- 9,000 a year: a planet gear for the output stage of a small robot joint, three to a unit.
- It meshes with a 12-tooth sun and an 84-tooth standing ring, module 0.5, pressure angle 25°. Its axis is 12 mm from theirs.
- It turns on a 4 × 7 × 7 mm needle cage, which runs directly in it, round a 4 mm pin.
- Thrust washers, 8 mm across, leave 7.2 mm between them.
- Peak load 375 N at each mesh, so 750 N on the needles; a third of that at rated torque. The load reverses as the arm swings.
- The pins sit in aluminium, which warms and moves the gear toward the ring.
- Play at the teeth should stay small. Grease, indoors.

A 12 mm centre distance and a 12-tooth sun give 36 teeth. The width is 7 mm, as wide as the needles, with 0.2 mm of end play between the washers.

Contact with the small sun decides the material: 375 N over 7 mm makes about 1,500 MPa at peak. The gear is therefore turned and hobbed in 16MnCr5 and case-hardened. The needles need a hard race as well, so the bore is ground after hardening to 7.01 mm and no separate outer ring is needed.

The rim between bore and tooth roots is nearly 4.9 mm thick, so it stays round under load.

Each tooth is thinned by 0.025 mm. Hardening makes the gear grow, and the warm carrier pushes it outward; without that allowance it could bind in the ring. The ends of the teeth are chamfered by 0.3 mm.

The part in build123d (millimetres):

```python
"""Second planet."""

from math import acos, cos, degrees, pi, radians, sin, tan
from build123d import *

RACE_PLAY = 0.01  # play of the needle bearings
EDGE = 0.2
LEAD = 0.3
M2 = 0.5
ANGLE2 = 25
PLANET2 = 36
FACE2 = 7
NEEDLES2_D = 7
PLANET2_THINNING = 0.025  # taken off each tooth's thickness, as these planets grow in hardening and their warm aluminium carrier moves them toward the ring


def polar(radius, angle):
    return radius * cos(radians(angle)), radius * sin(radians(angle))


def spaced(count):
    return [360 * k / count for k in range(count)]


def tip_d(module, teeth):
    return module * (teeth + 2)


def chamfered(corners):
    """The points (radius, z) of a turned outline, with its chamfers."""
    points = [Vector(corner[0] / 2, corner[1]) for corner in corners]
    outline = []
    for k, (corner, point) in enumerate(zip(corners, points)):
        neighbours = (points[k - 1], points[(k + 1) % len(points)])
        outline += [point + (other - point).normalized() * corner[2] for other in neighbours] if len(corner) > 2 else [point]
    return [(point.X, point.Y) for point in outline]


def half_section(corners):
    with BuildSketch(Plane.XZ) as section:
        Polygon(*chamfered(corners), align=None)
    return section.sketch


def plain_ring(outside, bore, width, edge=EDGE):
    return [(bore, 0, edge), (outside, 0, edge), (outside, width, edge), (bore, width, edge)]


def gear_outline(module, teeth, pressure_angle, thinning, tip=None, root=None):
    """Involute teeth, the first one on +x. With a negative thinning it is the hole of a ring gear."""
    pitch_r = module * teeth / 2
    base_r = pitch_r * cos(radians(pressure_angle))
    tip_r = tip / 2 if tip else pitch_r + module
    root_r = root / 2 if root else pitch_r - 1.25 * module
    start_r = max(base_r, root_r)

    def involute(radius):
        roll = acos(min(1, base_r / radius))
        return tan(roll) - roll

    def half(radius):
        return degrees((pi * module / 2 - thinning) / (2 * pitch_r) + involute(pitch_r) - involute(radius))

    radii = [start_r + (tip_r - start_r) * (k / 4) ** 1.5 for k in range(5)]
    step, foot = 360 / teeth, half(start_r)
    with BuildLine() as tooth:
        for side in (-1, 1):
            Spline(*[polar(r, side * half(r)) for r in radii])
            if root_r < base_r:
                Line(polar(root_r, side * foot), polar(base_r, side * foot))
        CenterArc((0, 0), tip_r, -half(tip_r), 2 * half(tip_r))
        CenterArc((0, 0), root_r, foot, step - 2 * foot)
    with BuildSketch() as gear:
        make_face([edge.rotate(Axis.Z, angle) for angle in spaced(teeth) for edge in tooth.edges()])
    return gear.sketch


PLANET2_BORE = NEEDLES2_D + RACE_PLAY
PLANET2_PROFILE = plain_ring(tip_d(M2, PLANET2), PLANET2_BORE, FACE2, LEAD)
profile = PLANET2_PROFILE
outline = gear_outline(M2, PLANET2, ANGLE2, PLANET2_THINNING)
start = 0
length = FACE2

with BuildPart() as gear:
    revolve(half_section(profile), Axis.Z)
    with BuildSketch(Plane.XY.offset(start)):
        Circle(max(corner[0] for corner in profile))
        add(outline, mode=Mode.SUBTRACT)
    extrude(amount=length, mode=Mode.SUBTRACT)

result = gear.part
```
